We need the spine of a small 12 V fan motor, 500,000 a year. Heights are from its outlet end.

- Two ball bearings, 8 mm outside and 4 mm wide, sit flush with the ends, 23.2 mm over their outer faces. Their outer rings (bore 6.8 mm) are bonded in. A 3.4 N spring load pushes the inner rings (4.4 mm outside) toward each other; air thrust adds 1.5 N.
- A wound stator, bore 10.05 mm and 12 mm long, is bonded on and must rest at 11.2 mm.
- A circuit board with an 11.4 mm hole comes down over the tube from the stator's end, to lie from 4.5 to 5.5 mm.
- A glass-filled PBT housing is moulded round the lowest 3.4 mm, as a boss 16 mm across. It must hold the tube against 0.02 N·m and the thrust.

At 16,000 rpm, bearings and stator must share one axis.

One axis for two bearings and a stator points to a single turned piece. I choose free-cutting brass C360, turned from bar in one chucking so that both seats and the stator's neck run true to each other.

The seats are 8.03 mm, which leaves room for adhesive; a press fit would take up the balls' play. Between them the bore is 7 mm. That leaves shoulders 0.5 mm wide for the outer rings to push against and keeps well clear of the inner rings.

Outside, the neck is 10 mm for the stator. An 11 mm collar ends at 11.2 mm as its stop and still passes through the board's hole. 

A flange 12.6 mm across and 1.1 mm thick lies inside the moulded boss, with plastic above and below it, so the tube cannot pull out. A smooth rim would leave only the plastic's grip against turning, so the rim has a straight knurl of 0.5 mm pitch, 12.6 mm over its crests: 79 grooves, 0.2 mm deep. The 0.02 N·m comes to 3.2 N at the rim, which loads the plastic in the grooves to under 0.2 MPa. Chamfers of 0.2 mm lead the bearings in.

The part in CadQuery (millimetres):

```python
"""Bearing tube. The housing is moulded round its foot and flange."""

import cadquery as cq

BEARING_W = 4
BEARING_SEAT_D = 8.03  # the outer rings are bonded; a press would take the balls' play
TUBE_Z, TUBE_L, TUBE_D, TUBE_COLLAR_D, TUBE_BORE, TUBE_CHAMFER = 2.8, 23.2, 10, 11, 7, 0.2
ANCHOR_D, ANCHOR_Z, ANCHOR_T = 12.6, 3.9, 1.1  # the tube's knurled flange, buried in the boss
KNURL_GROOVES, KNURL_DEPTH = 79, 0.2  # a pitch of 0.5 round the flange; stops the tube turning in the boss
STATOR_Z = 14


def revolved(*profile):
    """A solid of revolution about Z from (radius, z) points."""
    return cq.Workplane("XZ").polyline(profile).close().revolve(360, (0, 0, 0), (0, 1, 0))


def tube_outside():
    """Foot, anchor flange, the collar that carries the stator, and the stator's neck."""
    r, anchor, collar, edge = TUBE_D / 2, ANCHOR_Z - TUBE_Z, STATOR_Z - TUBE_Z, TUBE_CHAMFER
    return revolved((0, 0), (r, 0), (r, anchor), (ANCHOR_D / 2, anchor), (ANCHOR_D / 2, anchor + ANCHOR_T), (TUBE_COLLAR_D / 2, anchor + ANCHOR_T),
                    (TUBE_COLLAR_D / 2, collar), (r, collar), (r, TUBE_L - edge), (r - edge, TUBE_L), (0, TUBE_L))


tube = tube_outside().cut(cq.Workplane("XY").circle(TUBE_BORE / 2).extrude(TUBE_L))
for z in (0, TUBE_L - BEARING_W):
    tube = tube.cut(cq.Workplane("XY", origin=(0, 0, z)).circle(BEARING_SEAT_D / 2).extrude(BEARING_W))

# the mouths of the two bearing seats
tube = tube.faces("<Z or >Z").edges(cq.selectors.RadiusNthSelector(0)).chamfer(TUBE_CHAMFER)

# the flange's straight knurl: squares centred on the rim, each cutting a V groove with one corner
knurl = cq.Workplane("XY", origin=(0, 0, ANCHOR_Z - TUBE_Z)).polarArray(ANCHOR_D / 2, 0, 360, KNURL_GROOVES)
tube = tube.cut(knurl.polygon(4, 2 * KNURL_DEPTH).extrude(ANCHOR_T))

result = tube
```
